Furniture should meet something soft when a 1.9 kg robot vacuum cleaner runs into it at 0.24 m/s, and this facing on the robot's bumper provides it, in dust and daylight, for 60,000 robots a year. The bumper's face has a radius of 151.7 mm at 22.5 mm above the floor, leans inward by 0.6° going up, is free between heights of 24 and 56 mm, and ends 24.5 mm behind the robot's centre at edges that lean 3° forward, where a moving gap must stay open. A flat wall has to push the bumper back by at least 2.2 mm before it touches the chassis's rim, which has a radius of 150 mm.

The thickness follows from the rim. The bare bumper stands 1.7 mm outside it, which is too little; 1.1 mm of rubber makes that 2.8 mm and leaves 0.6 mm for squeeze and tolerance.

EPDM stands up to light and doesn't mark furniture as a hard edge would. The strip is pressed in a mould as an arc of 198°, with the bumper's lean. A straight strip would try to spring open and peel at its ends.

It is 8 mm high, from 25 to 33 mm above the floor. Its ends have the bumper's 3° lean and stop 0.3 mm short of the edges, so that the rubber doesn't stand out into the moving gap.

CAD program (build123d, mm):

```python
"""Bumper strip."""

import math
from build123d import *

DEEP_DRAFT = 0.6
SHUT_OFF = 3  # the lean of edges along which a mould's halves shut on each other
SEAM = 22.5
HEIGHT = 75
BUMPER_R, BUMPER_END, BUMPER_Z, STRIP_T, STRIP_Z, STRIP_SHORT = 151.7, 24.5, 24, 1.1, (25, 33), 0.3  # the bumper's radius at the seam, its ends and its lower edge; then the strip's thickness, its heights and how far it stops short of each end


def tan(angle):
    return math.tan(math.radians(angle))


def rect(x0, x1, y0, y1, r=0):
    return [(x0, y0, r), (x1, y0, r), (x1, y1, r), (x0, y1, r)]


def beside(path, by, closed=False):
    """The path moved to its right by that much."""
    points, out = [Vector(c[0], c[1]) for c in path], []
    for k, corner in enumerate(path):
        before, after = points[k] - points[k - 1], points[(k + 1) % len(path)] - points[k]
        a = (before if closed or k else after).normalized()
        b = (after if closed or k < len(path) - 1 else before).normalized()
        spot = points[k] + Vector(a.Y + b.Y, -a.X - b.X) * (by / (1 + a.dot(b)))
        r = corner[2] if len(corner) > 2 else 0
        out.append((spot.X, spot.Y, max(r + by * math.copysign(1, a.cross(b).Z), 0.1) if r else 0))
    return out


def grown(plan, by):
    if len(plan) == 1:
        return [(plan[0][0], plan[0][1], plan[0][2] + by)]
    area = sum(a[0] * b[1] - a[1] * b[0] for a, b in zip(plan, [*plan[1:], plan[0]]))
    return beside(plan, by * math.copysign(1, area), closed=True)


def sketch(plan):
    if len(plan) == 1:
        return Face(Wire.make_circle(plan[0][2], Plane((plan[0][0], plan[0][1], 0))))
    points, corners, edges = [Vector(c[0], c[1]) for c in plan], [], []
    for k, corner in enumerate(plan):
        r, here = corner[2] if len(corner) > 2 else 0, points[k]
        a, b = (points[k - 1] - here).normalized(), (points[(k + 1) % len(plan)] - here).normalized()
        half = math.acos(max(-1, min(1, a.dot(b)))) / 2
        corners.append((here + a * (r / math.tan(half)), here + (a + b).normalized() * (r / math.sin(half) - r), here + b * (r / math.tan(half))) if r else (here,))
    for corner, following in zip(corners, [*corners[1:], corners[0]]):
        if len(corner) == 3:
            edges.append(Edge.make_three_point_arc(*corner))
        if (following[0] - corner[-1]).length > 1e-6:
            edges.append(Edge.make_line(corner[-1], following[0]))
    return Face(Wire(edges))


def level(on, z):
    return {"x": Plane.YZ.offset(z), "y": Plane.XZ.offset(-z), "z": Plane.XY.offset(z)}[on] if isinstance(on, str) else on.offset(z)


def draw(plans, z0, z1, draft=DEEP_DRAFT, grow=0, at=None, on="z", mode=Mode.ADD, blunt=0):
    """Extrudes plans from z0 to z1, narrowing by the draft on the way; they have their own size at z0, or at `at`. blunt: the radius round the end at z1."""
    plans = [plans] if isinstance(plans[0], tuple) else plans
    if not draft:
        way = level(on, z1).origin - level(on, z0).origin
        extrude([level(on, z0) * sketch(grown(plan, grow)) for plan in plans], way.length, dir=way.normalized(), mode=mode)
        return
    lean = tan(draft) * math.copysign(1, z1 - z0)
    ends = [[level(on, z) * sketch(grown(plan, grow - lean * (z - (z0 if at is None else at)))) for z in (z0, z1)] for plan in plans]
    if blunt:
        prisms = [loft(sections, ruled=True, mode=Mode.PRIVATE).solid() for sections in ends]
        add([prism.fillet(blunt, prism.faces().sort_by(Axis.Z, reverse=z1 < z0)[-1].edges()) for prism in prisms], mode=mode)
    elif len(ends) == 1:
        loft(ends[0], ruled=True, mode=mode)
    else:
        add([loft(sections, ruled=True, mode=Mode.PRIVATE) for sections in ends], mode=mode)


def cut(plans, z0, z1, draft=0, **how):
    draw(plans, z0, z1, draft, mode=Mode.SUBTRACT, **how)


def turn(profile, on=Plane.XY, mode=Mode.ADD):
    """Revolves a profile (radius, height) about the plane's z axis."""
    revolve(on.location * (Plane.XZ * sketch(profile)), Axis(on.origin, on.z_dir), mode=mode)


def leaning(r, z):
    """The radius at height z of a side wall that has radius r at the seam."""
    return r - tan(DEEP_DRAFT) * (z - SEAM)


def bumper_ring(r0, r1, z0, z1, mode=Mode.ADD):
    """A ring that leans with the bumper, between two distances from its outer face."""
    turn([(leaning(BUMPER_R + r0, z0), z0), (leaning(BUMPER_R + r1, z0), z0), (leaning(BUMPER_R + r1, z1), z1), (leaning(BUMPER_R + r0, z1), z1)], mode=mode)


def bumper_ends(short=0):
    """Cuts off all that lies behind the bumper's ends, which lean forward."""
    cut(rect(-170, 170, BUMPER_END - short, 170), BUMPER_Z - 1, HEIGHT + 1, -SHUT_OFF, at=STRIP_Z[0])


with BuildPart() as strip:
    bumper_ring(0, STRIP_T, *STRIP_Z)
    bumper_ends(STRIP_SHORT)

result = strip.part
```
